A plug-in electricity meter has five flat blades, 19 x 2.4 mm, and each is gripped by one of these contacts, which must carry 125 A continuous at up to 125 °C, let its blade in with at most 89 N and hold it with at least 20 N. From the middle of the contact's underside, an M5 bolt comes up on the axis into a square nut, 9 mm wide, which ends at most 6.9 mm up and must not turn; a separate steel spring fits above the nut and presses the grip closed from behind, the meter's base stops about 39 mm up, in four of the five places a steel guide, 9.4 x 1.5 mm, lies under the nut, and in the fifth the contact stands between ribs 13.8 mm apart. The yearly need is 250,000.

CuCr1Zr is spring and conductor at once, also at 125 °C. One strip, 1.2 mm thick and 19 mm long like the blade, is stamped, folded and tinned.

It has a foot, two walls and two leaves turned back down between them. The leaves slope in at 35 degrees from upright, so they guide the blade to a slot of 1.4 mm.  With the spring's help I estimate 85 N a side, to be tested: once between the leaves, the blade slides at 2 x 85 x 0.43 = 73 N when dry. But first it must wedge them apart, which is hardest about three quarters of the way, at 63 N a side on a slope of 20 degrees: 2 x 63 x tan(20 + 23 degrees) = 118 N when dry, over the 89 N allowed. So the slot must be greased before use: at a friction of 0.2 the blade goes in with 2 x 63 x tan(20 + 11 degrees) = 76 N. Greased, it still holds 20 N down to a friction of 0.12.

A 1.5 mm slit halves each leaf and the upper walls, so each half finds its own contact. The slit walls are the narrowest path: 2 x 17.5 x 1.2 = 42 mm2, or 3.0 A/mm2.

It is 13.4 mm wide, to fit the ribs; inside, 11 mm is less than the nut's 12.7 mm diagonal, so the nut can't turn.

CAD program (build123d, mm):

```python
"""Jaw."""

from math import radians, tan
from build123d import *

M5_CLEAR = 5.5
JAW_T, JAW_R, JAW_W, JAW_L, JAW_H = 1.2, 1, 13.4, 19, 29
JAW_GAP, MOUTH_ANGLE, LEAF_END, SLIT_W, SLIT_Z = 1.4, 35, 12.5, 1.5, 18  # greased; set open, not shut, for about 85 N a side
WALL_X, LEAF_X, FOLD_R = (JAW_W - JAW_T) / 2, (JAW_GAP + JAW_T) / 2, JAW_R + JAW_T / 2
APEX = JAW_H - JAW_T / 2 - FOLD_R + FOLD_R / tan(radians(MOUTH_ANGLE / 2))
THROAT = APEX - (WALL_X - LEAF_X) / tan(radians(MOUTH_ANGLE))
JAW_LINE = [(WALL_X, JAW_T / 2), (WALL_X, APEX), (LEAF_X, THROAT), (LEAF_X, LEAF_END)]
LOW = (Align.CENTER, Align.CENTER, Align.MIN)


def both_sides(half):
    """A line and its mirror image, as one."""
    return [(-x, z) for x, z in reversed(half)] + half


def strip(line, t, r):
    """Section of a strip that is bent along a centre line, with inside radius r."""
    with BuildSketch() as section:
        with BuildLine():
            FilletPolyline(line, radius=r + t / 2)
        trace(line_width=t)
    return section.sketch


def folded(line, t, r, length, plane=Plane.XZ):
    """A bent strip, centred on the plane of its section."""
    with BuildPart() as sheet:
        with BuildSketch(plane):
            add(strip(line, t, r))
        extrude(amount=length / 2, both=True)
    return sheet.part


with BuildPart() as jaw:
    add(folded(both_sides(JAW_LINE), JAW_T, JAW_R, JAW_L))
    with Locations((0, 0, SLIT_Z)):
        Box(JAW_W, SLIT_W, JAW_H, align=LOW, mode=Mode.SUBTRACT)
    with Locations((0, 0, LEAF_END)):
        Box(JAW_W / 2, SLIT_W, JAW_H, align=LOW, mode=Mode.SUBTRACT)
    Hole(M5_CLEAR / 2, depth=JAW_T)

result = jaw.part
```
